Two wheels and a bevel pinion are fixed to this axle, which drives a 330 g floor robot at 167 rpm. Measured along the axle from the swivel's centre, in mm, its housing gives two 3.0 bores at 8.3 to 9.5 on each side; the pinion, with a 3.12 bore, must sit from 4.28 to 8.1 on the right, and each wheel's hub, with a 1.97 bore, from 9.7 to 17.3. The worst loads are the robot's whole weight of 3.2 N on one wheel, at 13.5, and 11 mN m when the tyres slip. Hair and dust reach the bearings, and 200,000 axles are needed a year.

Every hub needs its own stop, or wheels and gear would drift along the axle in the press. So the axle is headed from C10C steel wire with steps, and nickel plated against rust. It is 34.6 mm long.

The journals are 2.8 mm, with 0.2 mm of play in the housing. A 4.3 mm collar ends at 4.28 and stops the pinion on its 3.2 mm knurled seat; the pinion passes the 2.8 mm journal on the way. At 9.7 on each side the axle steps down to a 2.0 mm knurled seat, and that shoulder keeps the wheel 0.2 mm off the housing.

The weakest section is at this step. With 3.2 N at a lever of 3.8 mm the bending stress is 32 x 12.2 / (π x 2³) = 15.5 MPa, and 11 mN m adds 7 MPa of shear. Both are small for steel.

CAD program (FreeCAD, mm):

```python
"""Axle, drawn upright: z runs along it from the swivel's centre, and +z is the right-hand side.
The knurls are not drawn; their crests stand 0.15 over the seats' diameters."""

import FreeCAD as App
import Part
from FreeCAD import Vector
from math import atan2, hypot, sin

HUB_L = 7.6
TRACK = 27
AXLE_D = 2.8  # journals
WHEEL_SEAT_D, PINION_SEAT_D = 2, 3.2  # knurled seats
BEVEL_MODULE, CROWN_TEETH, AXLE_TEETH, BEVEL_FACE = 0.6, 20, 16, 2.6
PINION_BACK = 8.1  # from the cones' apex


def turned(profile):
    """An (r, z) profile, revolved about an upright axis."""
    points = [Vector(r, 0, z) for r, z in profile]
    face = Part.Face(Part.makePolygon([*points, points[0]]))
    return face.revolve(Vector(0, 0, 0), Vector(0, 0, 1), 360)


def toe_depth(mate):
    """From the cones' apex to the face of the bevel gear that meshes with mate."""
    cone = atan2(CROWN_TEETH + AXLE_TEETH - mate, mate)
    return (1 - BEVEL_FACE * 2 / (BEVEL_MODULE * hypot(CROWN_TEETH, AXLE_TEETH))) * BEVEL_MODULE * (mate / 2 + 1.25 * sin(cone))


def shaft_profile(*lengths):
    """The (r, z) outline of a shaft from its lengths (diameter, from, to). A gap between two lengths is a cone; both ends are chamfered."""
    (r0, z0), *side, (r1, z1) = [(d / 2, z) for d, *ends in lengths for z in ends]
    return [(0, z0), (r0 - 0.25, z0), (r0, z0 + 0.25), *side, (r1, z1 - 0.25), (r1 - 0.25, z1), (0, z1)]


CONE = 0.35
PINION_X = toe_depth(CROWN_TEETH)
AXLE_STEP, AXLE_END = (TRACK - HUB_L) / 2, (TRACK + HUB_L) / 2

pin = turned(shaft_profile(  # diameter, from, to
    (WHEEL_SEAT_D, -AXLE_END, -AXLE_STEP),
    (AXLE_D, -AXLE_STEP, PINION_X - 0.8),
    (4.3, PINION_X - 0.8, PINION_X),
    (PINION_SEAT_D, PINION_X, PINION_BACK - CONE),
    (AXLE_D, PINION_BACK, AXLE_STEP),
    (WHEEL_SEAT_D, AXLE_STEP, AXLE_END),
))

result = pin
Part.show(result)
```
